- Shuts the open side of a holder in which a drone's battery socket stands upright, and helps to hold the socket when the plug is pulled.
- Datum: the holder's open face, on the socket's middle, level with the socket's shoulder; y along the face, z up.
- Socket: 26 mm long. Its flank lies 0.25 mm behind the face. In the flank is a sunk grip 16 mm long and 0.8 deep, from z 3 to z 14.
- Holder: its opening is 26.5 mm long and goes down to a ledge whose underside is at z -2. Beside the opening are two flat ears, from z 6 to 18 and out to y ±22, with M3 threaded inserts at y ±17.5, z 12.
- Load: the plug takes about 80 N, up or down. This part bears half.
- The socket is already on its leads when this part goes on.
- 100 a year.

Half the plug's force is 40 N, and it has to pass from the socket into the holder. I give the cap a key that enters the sunk grip. It is 15.5 x 10.5 mm and stands 1.05 mm proud, which crosses the 0.25 mm gap and fills the 0.8 mm depth. Between its rounded corners its edge bears 40 / (13.5 x 0.8) = 3.7 MPa, little for nylon.

The rest is a flat plate of 2.5 mm. Its upper part covers both ears and takes two M3 screws in 3.4 mm holes. Below them it narrows to 28.5 mm and runs down to the underside of the ledge, so the opening is closed over its whole height.

The cap goes on from the side, so the socket never has to be unsoldered. I print it in PA12, which insulates next to the battery's contacts.

The part in CadQuery (millimetres):

```python
"""Socket cap. Closes the holder's cradle, with its key in the socket's grip; the holder's own key enters a like grip in the opposite flank.

Drawn where it sits in the drone: the brief's datum is at x 48.25, y 150, z 32, and the cap's outer side faces +x."""

import cadquery as cq

M3_FREE = 3.4
PRINT_PLAY = 0.5
FOOT_H = 17
PLATE_T = 2.5
POST_H = 20
Z_FLOOR = FOOT_H + PLATE_T
Z_ROOF = Z_FLOOR + POST_H
Z_TOP = Z_ROOF + PLATE_T
TAIL_BODY = 8
PLUG = (13, 26)
PLUG_AT = (41.5, 150)
PLUG_GRIP = (16, 11, 0.8)
Z_SHOULDER = 32
Z_GRIP = 35
SOCKET_WALLS, SOCKET_FLOOR = (1.7, 1), 2  # the holder's cradle and its ledge
SOCKET_SEAT = PLUG_AT[0] + (PLUG[0] + PRINT_PLAY) / 2  # the cradle is open to port; its cap lies on this face
SOCKET_CAP_T, SOCKET_SCREW_Y, SOCKET_SCREW_Z, SOCKET_BOSS = 2.5, 17.5, 44, 9
SOCKET_SCREWS = [(end * SOCKET_SCREW_Y, 0) for end in (-1, 1)]


def socket_ears():
    """The face on which the cradle's cap is screwed."""
    return (
        cq.Sketch()
        .rect(2 * SOCKET_SCREW_Y + SOCKET_BOSS, 2 * (Z_TOP + TAIL_BODY - SOCKET_SCREW_Z))
        .vertices()
        .fillet(3)
    )


def socket_key(side):
    """From the cradle's wall on that side into the battery socket's sunk grip; it bears the pull on the plug."""
    long, high, deep = PLUG_GRIP
    wall = (PLUG_AT[0] + side * (PLUG[0] + PRINT_PLAY) / 2, PLUG_AT[1], Z_GRIP + high / 2)
    return (
        cq.Workplane("YZ", origin=wall)
        .rect(long - PRINT_PLAY, high - PRINT_PLAY)
        .extrude(-side * (deep + PRINT_PLAY / 2))
        .edges("|X")
        .fillet(1)
    )


screw_centre = (SOCKET_SEAT, PLUG_AT[1], SOCKET_SCREW_Z)

ears = cq.Workplane("YZ", origin=screw_centre).placeSketch(socket_ears()).extrude(SOCKET_CAP_T)

apron = (
    cq.Workplane("YZ", origin=(SOCKET_SEAT, PLUG_AT[1], Z_SHOULDER - SOCKET_FLOOR))
    .box(
        PLUG[1] + PRINT_PLAY + 2 * SOCKET_WALLS[1],
        SOCKET_SCREW_Z - Z_SHOULDER + SOCKET_FLOOR,
        SOCKET_CAP_T,
        centered=(True, False, False),
    )
    .edges("|X")
    .fillet(2)
)

cap = (
    ears.union(apron)
    .union(socket_key(1))
    .faces(">X")
    .workplane(origin=screw_centre)
    .pushPoints(SOCKET_SCREWS)
    .hole(M3_FREE)
)

result = cap
```
